A boom with a lift rotor at each end hangs under a drone's left wing on two vertical M6 screws, and this piece passes their load to the spar: with one rotor at full thrust, up to 684 N up at one screw and 547 N down at the other. Measured backward from the front screw, and up from the plane where 20 mm bush collars seat from below, the 3 mm spar web (caps 12 x 2) is at 35 mm, a connector at 81 mm that mates 5 mm below the plane (body 40 x 13, flange 57 x 16, screws 49 mm apart, long side fore and aft), the rear screw at 139 mm and the front face of an inner web at 183 mm. At the spar the skins' insides are level with the plane and 42 mm above it, 0.5 mm liners on both end on the inboard side, the bushes' 11 mm shanks carry 18 mm washers, 36 mm caps close the screw holes on top, the connector's cables come from inboard, the leads of the aileron servo and the wing light run on past it to the outboard side, and 100 are needed a year.

Thrust should enter the block by bearing, not through a glued joint in tension. Each screw therefore has a solid floor 10 mm thick, whose 20 mm foot stands through the lower skin onto the bush's collar: 684 N over 216 mm² is 3.2 MPa. The hanging load bears on the washer above, at about 3.5 MPa.

Two upright ribs, 4 mm thick and 45 mm apart over their outsides, tie the floors together. They are slotted over the spar web, notched for its caps, and run from 39 mm ahead of the front screw back to the inner web. The inboard rib is cut lower at both skins, so that the liners lap over it and are bonded there.

Round each screw stands a well with a 30 mm bore and 5 mm walls, for washer and key, with a seat for the cap at its top. The connector's seat lies between the wells. An opening in the inboard rib passes its cables and the leads of servo and light, and one in the outboard rib passes these leads on. Sintered PA12 makes all this in one piece.

The part in build123d (millimetres):

```python
"""Left boom block, in the wing's own frame: x = 0 is the aircraft's middle, y points forward, and z up from the chord plane.
The wing is pitched up by 2 degrees, so the screws lean in this frame. The front foot's face, on the plane where the collars seat, is centred at (-651, 44.5, -14.6)."""

import math
from functools import cache
from build123d import *

BOND = 0.1
SKIN = 0.8
PLY = 3
RIB = 2
SEAM = 0.4  # gap at a hatch or field joint
PILOT = 2.3
WING_Z, INCIDENCE = 450, 2
ROOT, TIP = 77, 2002.5
WING_PLAN = [  # x, leading edge, trailing edge
    (60, 196, -336), (100, 188, -303), (150, 178, -270), (200, 167, -243), (260, 151, -218), (325, 139, -198), (390, 131, -185),
    (460, 126.5, -177), (650, 115, -168), (1250, 78.5, -140), (1800, 45, -114), (1850, 40, -111.5), (1885, 30, -110), (1915, 13, -109),
    (1945, -12, -108), (1970, -42, -107), (1990, -73, -106), (TIP, -97, -105)]
SPAR_Y, SPAR_END = 10, 1800  # the spar lies where the wing is thickest
ROOT_THICK, END_THICK, UPPER_SHARE = 55, 21.5, 0.68
BOOM_X, BOOM_SCREWS, CAP_D = 651, (45, -94), 36
CAP_W, CAP_T, ROOT_PLATE = 12, 2, 4
JOINER = (35, 31, 1000)
REAR_JOINER = (16, 13, 470)
END_FLOAT = 3
WING_RIBS = (117, REAR_JOINER[2] / 2 + END_FLOAT + RIB / 2, JOINER[2] / 2 + END_FLOAT + PLY / 2, 990, 1400, 1765)
ROOT_RIB = 6
INNER_WEB_Y = -139.4
LINER, LINER_EDGES, CAP_GAPS = 0.5, (17, -141), (0.95, 0.25)  # the carbon sheet, its front and rear edge; from skin to spar cap at root and tip
BOOM_PLUG_Y = -36
BOOM_PLUG_Z = 432
BLOCK_W = 45
BLOCK_RIB = 4
WELL_D = 40
BLOCK_FOOT = 437
BLOCK_FLOOR = 447
BUSH_D = 11
BUSH_COLLAR = (20, 8)
PLUG = (40, 13)
PLUG_FLANGE = (57, 16)
PLUG_PITCH = 49
PLUG_SUNK = 2.8
WING = Pos(0, 0, WING_Z) * Rot(INCIDENCE, 0, 0)


def smooth(rows, x):
    """The row at x, on curves through the given rows that never overshoot them."""
    k = max(0, min(len(rows) - 2, sum(r[0] <= x for r in rows) - 1))
    step = lambda i: rows[i + 1][0] - rows[i][0]
    t, out = (x - rows[k][0]) / step(k), []
    for c in range(1, len(rows[0])):
        rate = lambda i: (rows[i + 1][c] - rows[i][c]) / step(i)

        def slope(i):
            if i in (0, len(rows) - 1):
                return rate(min(i, len(rows) - 2))
            a, b = 2 * step(i) + step(i - 1), step(i) + 2 * step(i - 1)
            return (a + b) / (a / rate(i - 1) + b / rate(i)) if rate(i - 1) * rate(i) > 0 else 0

        out.append((1 - t) ** 2 * ((1 + 2 * t) * rows[k][c] + t * step(k) * slope(k)) + t * t * ((3 - 2 * t) * rows[k + 1][c] + (t - 1) * step(k) * slope(k + 1)))
    return out


def steps(a, b, count):
    return [a + (b - a) * k / count for k in range(count + 1)]


def spot(place, x=0, y=0, z=0):
    return (place * Pos(x, y, z)).position


def slab(x=(-2100, 2100), y=(-1600, 800), z=(-400, 600)):
    return Solid.make_box(*(abs(b - a) for a, b in (x, y, z)), Plane((min(x), min(y), min(z))))


def lines(*points):
    return [Edge.make_line(a, b) for a, b in zip(points, points[1:])]


def curve(points, tangents=None):
    return Edge.make_spline([Vector(p) for p in points], tangents, parameters=list(range(len(points))), scale=False)


def wing_row(x):
    """Leading edge, crest, trailing edge, height and depth of the wing at x."""
    lead, trail = smooth(WING_PLAN, x)
    thick, crest = ROOT_THICK + (END_THICK - ROOT_THICK) * (x - ROOT) / (SPAR_END - ROOT), SPAR_Y
    end_lead, end_trail = smooth(WING_PLAN, SPAR_END)
    if x > SPAR_END:
        out = (x - SPAR_END) / (TIP - SPAR_END)
        share = (end_lead - SPAR_Y) / (end_lead - end_trail) + 0.15 * out
        crest, thick = lead - share * (lead - trail), thick + (4.8 - thick) * out ** 3
    return lead, crest, trail, thick * UPPER_SHARE, thick * (1 - UPPER_SHARE)


def nose(c, share):
    """Height of the nose over its greatest, at c of the way from crest to leading edge. The flatter side is fuller, so that its radius comes nearer to the other's."""
    return math.sqrt(max(1 - c * c, 0)) * (1 + 3.3 * max(0.5 - share, 0) * c ** 4)


def foil_z(row, x, y, side, inset=0):
    """The aerofoil: a round nose and crest, and a straight run to the trailing edge."""
    lead, crest, trail, up, down = row(x)
    h = up if side > 0 else down
    if y >= crest:
        return side * (h - inset) * nose((y - crest) / (lead - inset - crest), h / (up + down))
    s = (crest - y) / (crest - trail - min(inset, SKIN))
    return side * (SKIN - inset + (h - SKIN) * (1 - s * s / 0.64 if s < 0.4 else 1.25 * (1 - s)))


def foil_curve(row, x, side, inset=0, rim=0, end=None):
    """One side of the section at x, from the leading edge to the trailing edge or to end."""
    lead, crest, trail, up, down = row(x)
    sweep, points = (row(x + 0.1)[0] - row(x - 0.1)[0]) / 0.2, []
    long, high = lead - SKIN * math.hypot(1, sweep) - crest, foil_z(row, x, crest, side, SKIN)
    inner = lambda a: Vector(x, crest + long * math.cos(a), math.copysign(1, a) * high * nose(math.cos(a), (up if side > 0 else down) / (up + down)))
    for a in (0, 0.07, 0.16, 0.28, 0.42, 0.58, 0.75, 0.94, 1.14, 1.35, math.pi / 2):  # the wall keeps its thickness round the nose
        out = (inner(a + 0.01) - inner(a - 0.01)).cross(Vector(side, 0, 0)).normalized()
        points.append(inner(a) + out * (SKIN - inset) * math.hypot(1, sweep * math.cos(a) * out.Y))
    points += [Vector(x, y, foil_z(row, x, y, side, inset)) for y in steps(crest, trail + min(inset, SKIN) if end is None else end, 8)[1:]]
    points[0].Z = side * rim
    run = [0, *(sum((b - a).length for a, b in zip(points[:k], points[1:k + 1])) for k in range(1, len(points)))]
    return Edge.make_spline(points, parameters=[r / run[-1] for r in run])


def foil_wire(row, x, inset, end=None):
    up, down = (foil_curve(row, x, side, inset, end=end) for side in (1, -1))
    return Wire([up, *lines(up @ 1, down @ 1), down])


@cache
def foil(row, start, stop, inset, end=None):
    """A solid length of wing or tail, inset below its surface."""
    return Solid.make_loft([foil_wire(row, x, inset, end) for x in steps(start, stop, 5)])


def peg(place, d, z0, z1):
    return place * Solid.make_cylinder(d / 2, abs(z1 - z0), Plane((0, 0, min(z0, z1))))


def window(w, h, r, place=Pos()):
    return place * Face(Wire.make_rect(w, h).fillet_2d(r, Wire.make_rect(w, h).vertices()))


def prism(face, z0, z1):
    return Solid.extrude(Pos(0, 0, z0) * face, (0, 0, z1 - z0))


def on_wing(x, y, side):
    at = lambda dy: Vector(x, y + dy, foil_z(wing_row, x, y + dy, side))
    ahead = (at(2) - at(-2)).normalized()
    return Plane(at(0), ahead, Vector(side, 0, 0).cross(ahead)).location


LEVEL = WING.inverse()  # for what stands upright in the wing
BOOM_PLUG = Plane((BOOM_X, BOOM_PLUG_Y, BOOM_PLUG_Z), (0, 1, 0), (0, 0, -1)).location
CAPS_AT = [on_wing(BOOM_X, spot(LEVEL, BOOM_X, y, WING_Z + 20).Y, 1) for y in BOOM_SCREWS]


def plug_seat(place, side):
    return [place * slab((-PLUG_FLANGE[0] / 2 - 0.3, PLUG_FLANGE[0] / 2 + 0.3), (-PLUG_FLANGE[1] / 2 - 0.3, PLUG_FLANGE[1] / 2 + 0.3), (-side, side * (PLUG_SUNK + 2))),
            place * slab((-PLUG[0] / 2 - 0.4, PLUG[0] / 2 + 0.4), (-PLUG[1] / 2 - 0.4, PLUG[1] / 2 + 0.4), (0, side * 22)),
            *(peg(place * Pos(s * PLUG_PITCH / 2), PILOT, 0, side * 15) for s in (1, -1))]


LINING = SKIN + BOND
LINED = LINING + LINER + BOND
SPAR_START = ROOT + SEAM + ROOT_PLATE + BOND
BLOCK_FACES = (BOOM_X - BLOCK_W / 2, BOOM_X + BLOCK_W / 2)
BLOCK_RIBS = (BLOCK_FACES[0] + BLOCK_RIB / 2, BLOCK_FACES[1] - BLOCK_RIB / 2)
LINER_ENDS = (WING_RIBS[0] - ROOT_RIB / 2, BLOCK_FACES[0] + BLOCK_RIB - BOND)
BOX_REAR = INNER_WEB_Y + PLY / 2 + BOND
UPRIGHT = Plane((0, 0, 0), (0, 1, 0), (1, 0, 0)).location  # a rib's x lies along the chord


def liner_curve(x, side, inset, grow=0):
    return curve([(x, y, foil_z(wing_row, x, y, side, inset)) for y in steps(LINER_EDGES[0] + grow, LINER_EDGES[1] - grow, 10)])


def liner_wire(x, side, outer, inner, grow=0):
    a, b = (liner_curve(x, side, inset, grow) for inset in (outer, inner))
    return Wire([a, b, *lines(a @ 0, b @ 0), *lines(a @ 1, b @ 1)])


def liner_room(x):
    """What the liners take from a rib whose outer face lies at x."""
    return [Face(UPRIGHT.inverse() * Pos(-x) * liner_wire(x, s, -3, LINED, BOND)) for s in (1, -1)]


def cap_z(x, side):
    """The middle of a spar cap, which lies under the skin's crest."""
    gap = CAP_GAPS[0] + (CAP_GAPS[1] - CAP_GAPS[0]) * (x - SPAR_START) / (SPAR_END - SPAR_START)
    return side * (wing_row(x)[3 if side > 0 else 4] - SKIN - gap - CAP_T / 2)


def web_middle(x):
    return (cap_z(x, 1) + cap_z(x, -1)) / 2


def cap_room(x):
    return [window(CAP_W + 2 * BOND, 10, 0.1, Pos(SPAR_Y, cap_z(x, s) + s * (5 - CAP_T / 2 - BOND))) for s in (1, -1)]


def lap(at, z, thick, side):
    """The slot of a half lap, which opens upward (side 1) or downward from the height z."""
    return window(thick + 2 * BOND, 40, 0.1, Pos(at, z + side * 20))


@cache
def make_right_boom_block():
    """Two ribs that cross the spar, with a well for each boom screw and the seat of the socket between them. A foot under each well stands through the skin."""
    x0, x1 = BLOCK_FACES
    screws, socket = [LEVEL * Pos(BOOM_X, y) for y in BOOM_SCREWS], LEVEL * BOOM_PLUG
    with BuildPart() as piece:
        add([slab((x - BLOCK_RIB / 2, x + BLOCK_RIB / 2), (BOX_REAR, 84), (-30, 50)) for x in BLOCK_RIBS])
        add([*(peg(p, WELL_D, WING_Z - 30, WING_Z + 50) for p in screws), socket * slab((-33, 33), (-WELL_D / 2, WELL_D / 2), (0, -9))])
        add(foil(wing_row, x0 - 3, x1 + 3, LINING, BOX_REAR - 5), mode=Mode.INTERSECT)
        add([socket * prism(window(66, 24, 2), -14, -SEAM / 2), *(peg(p, BUSH_COLLAR[0], BLOCK_FOOT, BLOCK_FLOOR) for p in screws)])
        add([*plug_seat(socket, -1), *(peg(p, CAP_D - 3, -6, 3) for p in CAPS_AT), *(peg(p, CAP_D + 0.6, -1.5, 3) for p in CAPS_AT)], mode=Mode.SUBTRACT)
        add([s for p in screws for s in (peg(p, 30, BLOCK_FLOOR, WING_Z + 50), peg(p, BUSH_D + 2 * BOND, 400, 500))], mode=Mode.SUBTRACT)
        with BuildSketch(Plane.YZ.offset(x0 - 1)):
            add(liner_room(LINER_ENDS[1]))
        extrude(amount=LINER_ENDS[1] + 2 * BOND - x0 + 1, mode=Mode.SUBTRACT)
        for x, cables in zip(BLOCK_RIBS, (window(38, 19, 8, Pos(BOOM_PLUG_Y, 11.5)), window(36, 12, 5.9, Pos(BOOM_PLUG_Y + 2, 6)))):
            with BuildSketch(Plane.YZ.offset(x)):
                add([*cap_room(x + BLOCK_RIB / 2), lap(SPAR_Y, web_middle(x), PLY, -1), cables])
            extrude(amount=BLOCK_RIB / 2 + 0.3, both=True, mode=Mode.SUBTRACT)
    return piece.part


right = make_right_boom_block()

with BuildPart() as piece:
    add(right.mirror(Plane.YZ))

result = piece.part
```
